Each of the two suction heads on a robot's tool picks up one flat-faced part. This piece makes the seal between head and part.

- Head: a flat aluminium face, 26 x 30 mm. From its centre, a 2.5 mm suction hole opens at (-4, -9), and a 9.5 mm screw recess at (0, 0). Air must reach the hole freely.
- Supply: 0.6 bar below atmosphere.
- Load: a 0.5 kg part, lifted at up to 20 m/s², so 15 N.
- A spring presses the head on the part with up to about 14 N.
- The parts' faces may be uneven by 0.3 mm and must not be marked.
- It wears, and the user replaces it.
- 2,400 a year.

Holding force is vacuum times open area, so I want the largest window that still leaves a sound rim. A frame that follows the head's 26 x 30 mm outline with a 3 mm rim leaves 20 x 24 mm. At 0.06 MPa that holds 29 N, nearly twice the 15 N asked. The suction hole and the screw recess both lie inside the window, so nothing blocks the air.

The material has to close over 0.3 mm of unevenness under a light spring. Solid rubber would need more force, and open-cell foam would leak through its sides. I choose closed-cell foam, 2 mm thick; its seal and the marks it may leave are to be tested.

The frame is cut from strip in one stroke of a steel-rule die, which makes it cheap enough to throw away. Inner and outer corners are rounded to 2 mm, so the rim does not tear there. It is glued to the head.

CAD program (CadQuery, mm):

```python
"""Suction pad. A frame of closed-cell foam: it seals on the work, and the vacuum acts on its whole window."""

import cadquery as cq

HEAD_SIZE = (26, 30, 18)
FOAM_T = 2
FOAM_RIM = 3

window = (
    cq.Workplane("XY")
    .rect(*[size - 2 * FOAM_RIM for size in HEAD_SIZE[:2]])
    .extrude(FOAM_T)
    .edges("|Z")
    .fillet(2)
)

pad = (
    cq.Workplane("XY")
    .rect(*HEAD_SIZE[:2])
    .extrude(FOAM_T)
    .edges("|Z")
    .fillet(2)
    .cut(window)
)

result = pad
```
